Air at 0.5 MPa pushes this part down a 20 mm bore to close a gripper's two jaws. Depths count from the bore's mouth: a cover reaches 3 mm in, the bore's floor lies at 36 mm, a return spring of 17.5 mm outside diameter and 1.2 mm wire stands at 51.5 mm, and a 14 mm guide bush follows down to 57.5 mm. Two 7 mm rollers, 4 mm wide and turning on plain 3 mm pins, must be spread from 3.8 to 9.9 mm either side of the axis, at 74 mm depth, in 20 mm of travel. Each should finally be pressed with over 300 N. The spring takes up to 33 N. A ring magnet, 10.1 mm in the bore and 3 mm thick, rides on top. Yearly volume: 300.

The air gives 157 N, and about 116 N remains after spring and seal. Without friction, flanks at 10 degrees would turn that into 116/(2 sin 10°) = 334 N on each roller. But the rollers drag on their pins: with grease and a friction of 0.1, by 0.1 × 1.5/3.5 = 0.043 of their load. That would leave 116/(2 (sin 10° + 0.043 cos 10°)) = 269 N, about 31 N short of the 300 N. So the flanks stand at 8 degrees, which gives 116/(2 (sin 8° + 0.043 cos 8°)) = 319 N. In return, the nose hands over to them at 5.6 mm between the jaws, where flanks at 10 degrees would take over at 7.5 mm, and anything thicker is held less firmly. Such flanks alone would use too much travel, so a 35 degree nose opens the rollers first.

The nose starts 1.2 mm wide at 72.5 mm depth, and the resting rollers touch it just above. The flat flanks lie along the rollers' width, which also keeps the piston from turning.

The head is 9 mm high and 19.7 mm across, with grooves for an O-ring and a guide ring, so no steel rubs on the bore. A 10 mm boss centres the magnet and rests on the cover. The 13.94 mm stem runs in the bush and passes through the spring.

Contact pressure at the rollers is about 1,000 MPa, so the wedge must be hard. Stainless 420 hardens and withstands wet air. The part is turned; the wedge is milled and hardened, then stem and wedge are ground.

CAD program (build123d, mm):

```python
"""Gripper piston. Its flat wedge spreads the fingers' tails. The rollers lie on it along their width and never leave it, so it cannot turn.
The bore's mouth lies at z = -236, and depths run from there toward -z."""

import math
from build123d import *

SUB = Mode.SUBTRACT
FINGER_ANGLE = 16
SEAL_GLAND = 1.7
WEAR_GLAND = 1.55
SEAL_W = 2.6
PISTON_GAP = 0.15  # the piston rides on its guide ring, and no steel touches the bore
GRIP_TOP = -236
SPIGOT_L = 3
GRIP_BORE = 20
GRIP_STROKE = 20
PISTON_TOP = -243
PISTON_H = 9
STEM_D = 14
NOSE_ANGLE, WEDGE_ANGLE = 35, 8  # the wedge's blunt nose brings the jaws to within 5.6 mm, and its slim flanks grip
PIVOT_X = 5.5
PIVOT_W = -332
ROLLER_D = 7
ROLLER_AT = (-1.7, 22)


def turned_by(point, degrees):
    c, s = math.cos(math.radians(degrees)), math.sin(math.radians(degrees))
    return point[0] * c - point[1] * s, point[0] * s + point[1] * c


def apex_under(roller, angle):
    """Where two flanks at this angle meet, if the rollers lie on them."""
    return PIVOT_W + roller[1] + ROLLER_D / 2 / math.sin(math.radians(angle)) - (PIVOT_X + roller[0]) / math.tan(math.radians(angle))


WEDGE_APEX = {NOSE_ANGLE: apex_under(ROLLER_AT, NOSE_ANGLE), WEDGE_ANGLE: apex_under(turned_by(ROLLER_AT, -FINGER_ANGLE), WEDGE_ANGLE) + GRIP_STROKE}  # by angle


def across_y(y):
    """The plane at y, drawn in x and z; it extrudes toward -y."""
    return Plane.XZ.offset(-y)


def revolved(profile, mode=Mode.ADD):
    """Turns (radius, z) points about z; a third number rounds that corner."""
    with BuildSketch(Plane.XZ) as section:
        Polygon(*[p[:2] for p in profile], align=None)
        for r, z, radius in [p for p in profile if len(p) > 2]:
            fillet(corners(section, [(r, z)]), radius)
    revolve(section.sketch, Axis.Z, mode=mode)


def corners(sketch, spots):
    return [v for v in sketch.vertices() if any(math.hypot(v.X - x, v.Y - y) < 0.01 for x, y in spots)]


def piston_groove(bore, gland, middle):
    r, root = bore / 2 - PISTON_GAP, bore / 2 - gland
    return [(r, middle - SEAL_W / 2), (root, middle - SEAL_W / 2), (root, middle + SEAL_W / 2), (r, middle + SEAL_W / 2)]


def wedge_level(angle, half):
    """Where the flanks at this angle are twice half apart."""
    return WEDGE_APEX[angle] + half / math.tan(math.radians(angle))


PISTON_R, STEM_R, BOSS_R, PISTON_FOOT, WEDGE_TIP = GRIP_BORE / 2 - PISTON_GAP, STEM_D / 2 - 0.03, 5, PISTON_TOP - PISTON_H, round(wedge_level(NOSE_ANGLE, 0.6), 1)
PISTON_WEAR, PISTON_SEAL = PISTON_FOOT + SEAL_W, PISTON_TOP - SEAL_W
PISTON_GROOVES = [(WEAR_GLAND, PISTON_WEAR), (SEAL_GLAND, PISTON_SEAL)]
GRIPPER_PISTON = [(0, WEDGE_TIP), (STEM_R - 0.5, WEDGE_TIP), (STEM_R, WEDGE_TIP + 0.5), (STEM_R, PISTON_FOOT), (PISTON_R - 0.2, PISTON_FOOT), (PISTON_R, PISTON_FOOT + 0.2),
                  *[p for groove in PISTON_GROOVES for p in piston_groove(GRIP_BORE, *groove)], (PISTON_R, PISTON_TOP - 0.5), (PISTON_R - 0.5, PISTON_TOP), (BOSS_R, PISTON_TOP),
                  (BOSS_R, GRIP_TOP - SPIGOT_L - 0.5), (BOSS_R - 0.5, GRIP_TOP - SPIGOT_L), (0, GRIP_TOP - SPIGOT_L)]

with BuildPart() as piston:
    revolved(GRIPPER_PISTON)
    for angle, apex in WEDGE_APEX.items():
        with BuildSketch(across_y(0)):
            Polygon((0, apex), (STEM_D / 2, apex), (STEM_D / 2, wedge_level(angle, STEM_D / 2)), align=None)
            mirror(about=Plane.YZ)
        extrude(amount=STEM_D, both=True, mode=SUB)

result = piston.part
```
